Each side of a grain-turning robot has a spinning drum with long pins that loosen drying paddy. Design the hub inside the drum, which carries the pins and takes their drive from the shaft. Distances run outward from the drum's end disc, against which the hub rests.

- Shaft: 10 mm diameter, ending at 45 mm, with a flat 0.5 mm deep and 12 mm long centred at 23.5 mm.
- Pins: three rows at 120°, two in each row, at 11 and 36 mm. Each has an M6 thread 9 mm long below an 8 mm shoulder, and is 134 mm long from shoulder to tip.
- Pin tips must sweep a 150 mm radius.
- Drum: 105.6 mm inside diameter, 71 mm deep from the disc, with a 6 mm key hole at 23.5 mm in line with one row.
- A jam puts the motor's full 2.6 N m on one pin.
- Dry grain dust; 40 hubs a year.

Three rows at 120° suit hexagon bar: every other flat gives the pin shoulders a square seat without milling. The pins are 134 mm long and must reach 150 mm, so the flats lie 16 mm from the axis. That is 32 mm across flats, a bar size.

I saw 48 mm of aluminium 6061 bar, which covers both pin places and the shaft's end. It is drilled and tapped in a jig, then faced and reamed to 10 mm, with 0.5 mm chamfers at the bore.

There are 11 mm of metal between flat and bore. The 9 mm pin threads fit in that and end 2 mm short of the shaft, so a tightened pin can't push the hub off centre.

An M5 set screw goes midway between the two pins of one row, at 23.5 mm. It bears on the shaft's flat to carry the 2.6 N m, and a key reaches it through the drum.

The model, in FreeCAD:

```python
"""Stirrer hub. A length of hexagon bar, with a row of pins on every other flat."""

import math

import FreeCAD as App
import Part
from FreeCAD import Vector

LEAD_IN = 0.5
BORE = 10
DRUM_X = 264
PIN_XS = (278, 303)
PIN_ROWS = 3
PIN_THREAD = 6
DISC_T = 3
STIR_HUB = 32
STIR_HUB_L = 48
STIR_HUB_X, STIR_SCREW_X = DRUM_X + DISC_T, sum(PIN_XS) / 2
PIN_ANGLES = [math.radians(360 / PIN_ROWS * k) for k in range(PIN_ROWS)]

corner_r = STIR_HUB / 2 / math.cos(math.radians(30))
corner_angles = [math.radians(30 + 60 * k) for k in range(6)]
corners = [Vector(corner_r * math.cos(a), corner_r * math.sin(a), 0) for a in corner_angles]
hub = Part.Face(Part.makePolygon(corners + corners[:1])).extrude(Vector(0, 0, STIR_HUB_L))
hub = hub.cut(Part.makeCylinder(BORE / 2, STIR_HUB_L))
hub = hub.makeChamfer(LEAD_IN, [e for e in hub.Edges if isinstance(e.Curve, Part.Circle)])

holes = []
for angle in PIN_ANGLES:
    direction = Vector(math.cos(angle), math.sin(angle), 0)
    for x in PIN_XS:
        holes.append(Part.makeCylinder(PIN_THREAD / 2, STIR_HUB, Vector(0, 0, x - STIR_HUB_X), direction))  # M6
holes.append(Part.makeCylinder(5 / 2, STIR_HUB, Vector(0, 0, STIR_SCREW_X - STIR_HUB_X), Vector(1, 0, 0)))  # M5
for hole in holes:
    hub = hub.cut(hole)

result = hub
Part.show(result)
```
